Design the see-through body of a disposable 50 mL centrifuge tube, ten million a year, cheap and light. Heights are from the outside of the tip. It drops into 29.8 to 31 mm holes made for a 29.3 mm barrel, and seats in a 65 degree cone with room for a 5 to 7 mm flat.

A screw cap covers everything above 102.5 mm. Its roof stops on the rim at 113.7 mm, and its land fits a 30.0 mm neck. Its right-hand, single-start 32 x 3 mm thread runs from 105.7 to 111.7 mm. Its sealing bead, 27.99 mm across, sits at 110.5 mm, needs 0.35 mm of squeeze, and must vent after about 2 mm of lift. Users read 5 to 50 mL below the cap, within 1 mL. Spun full at 9,500 x g in a close cavity, the tube also sees 0.3 bar, -80 °C and a 121 °C autoclave.

Autoclaving rules out polystyrene, so this is medical polypropylene. It is injection moulded, because a steel core fixes the bore and therefore the volumes.

The bore tapers 0.5 degrees a side to release that core. With the outside going from 29.3 mm to 28.5 mm, the wall grows from 0.9 mm under the neck to 1.24 mm at the knee, where spinning liquid presses harder. The cone is 1.2 mm thick and ends in a 5.9 mm flat. A dimple 0.4 mm deep there keeps the gate's stub off the seat.

The neck steps out to 30 mm, leaving about 1.2 mm of wall behind the thread. The bore is 27.64 mm at the bead. The top 2 mm flares by 0.4 mm a side, which guides the bead in and lets air out after 2.1 mm of lift.

Nineteen marks sit at heights computed from the tapered bore. They are only 0.1 mm deep, so the shrinking tube can strip from a one-piece cavity.

The model, in CadQuery:

```python
"""Tube."""

from math import cos, pi, radians, tan
import cadquery as cq

height = 115
barrel_d = 29.3
barrel_low_d = 28.5
tip_d = 6.4
cone_angle = 65
tip_r = 0.5
knee_r = 2
neck_d = 30
wall = 0.9  # under the neck
bore_draft = 0.5  # from mouth to cone, so the wall thickens toward the knee, where spinning presses most
cone_wall = 1.2
floor = 1.6
mouth_lead = 2  # lead-in for the plug; air escapes until the bead is halfway down it
mouth_flare = 0.4
marks_ml = [5 + 2.5 * i for i in range(19)]
tick_start = -32
tick_long = 60
tick_short = 40
tick_w = 0.45
tick_depth = 0.1  # a shallow round bed for the ink, which strips from a one-piece cavity
thread_d = 32
pitch = 3
turns = 2
pilot = 2  # plain neck above the thread
flank = 0.6  # run-out at each end of the thread
cap_h = 12.5
roof = 1.3
edge_r = 0.2
inside_r = 0.5
dimple_d = 3.5
dimple_h = 0.4
half_cone = radians(cone_angle / 2)
cone_h = (barrel_low_d - tip_d) / 2 / tan(half_cone)
neck_z = height - cap_h
rim_z = height - roof
thread_top = rim_z - pilot
thread_low = thread_top - turns * pitch
taper = tan(radians(bore_draft))
floor_r = tip_d / 2 + floor * tan(half_cone) - cone_wall / cos(half_cone)


def bore_r(z):
    """Radius of the bore at a height above the tip."""
    return barrel_d / 2 - wall + (z - neck_z) * taper


knee_z = floor + (bore_r(floor) - floor_r) / (tan(half_cone) - taper)
knee_bore_r = bore_r(knee_z)


def level(ml):
    """Height above the tip at which the tube holds so many millilitres."""
    cone = pi / 3 * (knee_bore_r**3 - floor_r**3) / tan(half_cone)
    r = (knee_bore_r**3 + 3 * taper * (1000 * ml - cone) / pi) ** (1 / 3)
    return knee_z + (r - knee_bore_r) / taper


def corners(first, *others):
    """The corners of a section that lie at these places."""
    selector = cq.selectors.NearestToPointSelector((*first, 0))
    for p in others:
        selector = selector + cq.selectors.NearestToPointSelector((*p, 0))
    return selector


def dimple(z, inward):
    """Outline of a gate's recess in the face at z, from the axis outward."""
    sunk = z + inward * dimple_h
    return [(0, sunk), (dimple_d / 4, sunk), (dimple_d / 2, z)]


tip, knee = (tip_d / 2, 0), (barrel_low_d / 2, cone_h)
inner_knee, inner_tip = (knee_bore_r, knee_z), (floor_r, floor)
step, lead_z = (barrel_d / 2, neck_z), rim_z - mouth_lead
thread_roots = (neck_d / 2, thread_low - flank), (neck_d / 2, thread_top + flank)

# Cone, barrel, neck and thread, then back down the bore
section = (
    cq.Sketch()
    .polygon([
        *dimple(0, 1), tip, knee, step, (neck_d / 2, neck_z),
        thread_roots[0], (thread_d / 2, thread_low), (thread_d / 2, thread_top), thread_roots[1],
        (neck_d / 2, rim_z), (bore_r(lead_z) + mouth_flare, rim_z), (bore_r(lead_z), lead_z),
        inner_knee, inner_tip, (0, floor), dimple(0, 1)[0],
    ])
    .vertices(corners(tip, inner_tip)).fillet(tip_r).reset()
    .vertices(corners(knee, inner_knee)).fillet(knee_r).reset()
    .vertices(corners((neck_d / 2, rim_z), step)).fillet(edge_r).reset()
    .vertices(corners(*thread_roots, dimple(0, 1)[1])).fillet(inside_r).reset()
)
tube = cq.Workplane("XZ").placeSketch(section).revolve(360, (0, 0, 0), (0, 1, 0))

# Ticks: long at each 5 mL, short between
tick_r = tick_w**2 / (8 * tick_depth) + tick_depth / 2
for ml in marks_ml:
    z = level(ml)
    r = (barrel_low_d + (barrel_d - barrel_low_d) * (z - cone_h) / (neck_z - cone_h)) / 2
    tick = (
        cq.Workplane("XZ")
        .moveTo(r - tick_depth + tick_r, z)
        .circle(tick_r)
        .revolve(tick_short if ml % 5 else tick_long, (0, 0, 0), (0, 1, 0))
        .rotate((0, 0, 0), (0, 0, 1), tick_start - 90)
    )
    tube = tube.cut(tick)

result = tube
```
